We need the wall through which a pulse fixture's lines enter. Inside are 800 V parts; the wall should need no earth link of its own.

It slides from below into two posts with inner faces 126 mm apart. Their grooves are 3 mm deep and 4.5 mm wide. Roof and floor are 55 mm apart.

Two bought entries sit at half height, seen from the front. A conduit fitting with an M40 x 1.5 thread, 11 mm long, is 36 mm left of the middle; its nut is 46 mm across flats and 5 mm high. A cable gland with an M12 x 1.5 thread, 8 mm long, is 11 mm to the right; its nut is 15 mm across flats and 2.8 mm high. The conduit nut is tightened to 8 N m. Pull on the conduit's lines is taken elsewhere. 60 a year, without tooling.

The gland limits the thickness: 8 mm of thread less a 2.8 mm nut leaves 5.2 mm. A 4 mm sheet fits under both nuts, and goes into the 4.5 mm grooves with room for the sheet's tolerance.

I choose G10 glass-epoxy. It insulates, so it needs no earth link, and it is stiff enough for the narrow bridges that the large entry leaves: 7.1 mm above and below a 40.3 mm hole.

The panel is 131.5 x 54.5 mm, 0.5 mm smaller each way than the room between the groove floors and between the plates. The holes are plain, 40.3 and 12.3 mm, so the entries pass through and their nuts clamp the sheet; threads in 4 mm of laminate would be weak. Routing cuts outline and holes from sheet without a dedicated tool.

The model, in FreeCAD:

```python
"""Front panel."""

import FreeCAD as App
import Part
from FreeCAD import Vector

WIDTH = 160
WALL_H = 55
POST_W = 17
GROOVE, PLAY = 3, 0.5  # panel grooves in the posts; the play takes the sheets' tolerance
END_T = 4
END_W = WIDTH - 2 * (POST_W - GROOVE) - PLAY
PANEL_H = WALL_H - PLAY
CONDUIT_X = -36
ENTRY_THREAD = 40
GLAND_X = 11
GLAND_THREAD = 12
PANEL_FIT = 0.3

panel = Part.makeBox(END_W, PANEL_H, END_T, Vector(-END_W / 2, -PANEL_H / 2, -END_T))
for x, thread in ((CONDUIT_X, ENTRY_THREAD), (GLAND_X, GLAND_THREAD)):
    # M40 and M12 entries, EN 60423
    hole = Part.makeCylinder((thread + PANEL_FIT) / 2, END_T + 2, Vector(x, 0, -END_T - 1))
    panel = panel.cut(hole)

result = panel
Part.show(result)
```
